- Moving pot in an SF6 interrupter. The arc heats about 1 litre of gas in it, which then blows the arc out.
- Heights count from its floor, a loose disc 143.2 mm across. The pot must clamp this disc down on the central tube's shoulder. A valve on the disc is 111 mm across and 10 mm high.
- Central tube: 36 mm, threaded M36 x 1.5 from 76 to 120 mm. A contact with a hexagon needs the thread above 100 mm.
- Cylinder outside: M145 x 1.5 from 0 to 22 mm, ending in a face 156 mm across; two opposite M6 radial holes at 10 mm.
- On top: a ring contact, 156 mm across, with a recess of 106 x 3 mm and six 6.6 mm holes on 140 mm. Inside it, gas enters a ring-shaped gap of 54 to 80 mm diameter, towards a 22 mm throat. Just before the throat it passes an 8 mm slot between two nozzles, 650 mm² at its narrowest. Gas also leaves the arc backwards, through the hexagon contact's 20 mm bore and the hollow tube.
- 3150 A flows from contact to cylinder.
- Stroke 150 mm, fast; 900 a year.

This pot holds gas, carries current and is thrown 150 mm at each operation, so it should be light and conduct well. Turned from 6061-T6 bar it weighs about 2 kg; in copper it would be 6.5 kg. It is silvered for its current joints.

A room 130 mm across and 80 mm high, less the 36 mm tube, holds 0.98 litre and clears the valve. The 13 mm wall has 5840 mm², so 3150 A makes 0.54 A/mm². The current leaves through the shoulder at 22 mm, which the large thread draws against the cylinder's face.

The 20 mm roof carries the M36 thread that clamps the floor. Ten 10 mm channels on a 65 mm circle open into the gap above, with 10 mm of metal between them. Together they have 785 mm². The throat has 380 mm² and the hexagon contact's bore 314 mm², together 694 mm², so once both are open eight channels, 628 mm², would be 66 mm² short and throttle the blast. That leaves the 8 mm slot before the throat, 650 mm², as the narrowest place, 44 mm² short. The inner nozzle's designer is therefore asked to make that nozzle 1 mm shorter: a 9 mm slot has about 730 mm².

A 3 mm spigot centres the ring contact, held by six M6 threads. Two shallow holes take dog-point screws that lock the large thread, and two more take a hook spanner.

The part in CadQuery (millimetres):

```python
"""Heating chamber; the top of its floor is at z = 280. It clamps this loose disc on the tube's shoulder; the arc heats the gas in it through the channels."""

import cadquery as cq

PITCH = {4: 0.7, 5: 0.8, 6: 1, 8: 1.25, 10: 1.5, 12: 1.75, 16: 2, 24: 3}  # ISO 261 coarse threads
RELIEF_W = 4
RELIEF_DEEP = 1.15
PILOT = 3
PILOT_PLAY = 0.06
FLANGE_BOLTS = 6
SMALL_THREAD_L = 17
TUBE_THREAD = 36
CYLINDER_D = 156
CYLINDER_SKIRT = 280
HEATING_D = 130
HEATING_L = 80
CYLINDER_HEAD = 20
CYLINDER_PCD = 140
CYLINDER_L, CYLINDER_THREAD, CYLINDER_JOINT = CYLINDER_SKIRT + HEATING_L + CYLINDER_HEAD, 145, CYLINDER_SKIRT + 22
HOOK_HOLE = (6, 4)
HOOK_Z = (268, 340)
LOCK_Z = 290
LOCK_DOG = (4, 3)
NOZZLE_FOOT = 106
CHANNEL_D = 10
CHANNEL_PCD = 65
CHANNELS = 10


def bolt_holes(d, depth, z, pcd, count=FLANGE_BOLTS):
    """A circle of holes down from a height."""
    return cq.Workplane("XY", origin=(0, 0, z)).polarArray(pcd / 2, 0, 360, count).circle(d / 2).extrude(-depth)


def side_holes(d, depth, radius, z):
    """Two opposite holes in a round wall."""
    hole = cq.Workplane("XZ", origin=(0, -radius, z)).circle(d / 2).extrude(-depth)
    return hole.mirror("XZ", union=True)


room, outside, roof = HEATING_D / 2, CYLINDER_D / 2, CYLINDER_L - CYLINDER_HEAD
seat, pilot = CYLINDER_L - PILOT, (NOZZLE_FOOT - PILOT_PLAY) / 2
thread = CYLINDER_THREAD / 2

body = (
    cq.Workplane("XZ")
    .moveTo(room, CYLINDER_SKIRT)
    .lineTo(thread - 1, CYLINDER_SKIRT)
    .lineTo(thread, CYLINDER_SKIRT + 1)
    .lineTo(thread, CYLINDER_JOINT - RELIEF_W)
    .lineTo(thread - RELIEF_DEEP, CYLINDER_JOINT - RELIEF_W)
    .lineTo(thread - RELIEF_DEEP, CYLINDER_JOINT)
    .lineTo(outside, CYLINDER_JOINT)
    .lineTo(outside, seat - 0.5)
    .lineTo(outside - 0.5, seat)
    .lineTo(pilot, seat)
    .lineTo(pilot, CYLINDER_L - 0.5)
    .lineTo(pilot - 0.5, CYLINDER_L)
    .lineTo(TUBE_THREAD / 2, CYLINDER_L)
    .lineTo(TUBE_THREAD / 2, roof)
    .lineTo(room - 6, roof)
    .tangentArcPoint((room, roof - 6), relative=False)
    .close()
    .revolve(360, (0, 0, 0), (0, 1, 0))
)

result = (
    body
    .cut(bolt_holes(CHANNEL_D, CYLINDER_HEAD, CYLINDER_L, CHANNEL_PCD, CHANNELS))
    .cut(side_holes(*HOOK_HOLE, outside, HOOK_Z[1]))
    .cut(side_holes(LOCK_DOG[0] + 0.2, LOCK_DOG[1] + 0.5, thread, LOCK_Z))  # spotted through the tightened cylinder
    .cut(bolt_holes(6 - PITCH[6], SMALL_THREAD_L + 2.5 * PITCH[6], seat, CYLINDER_PCD))
    .cut(bolt_holes(6, SMALL_THREAD_L, seat, CYLINDER_PCD))
)
```
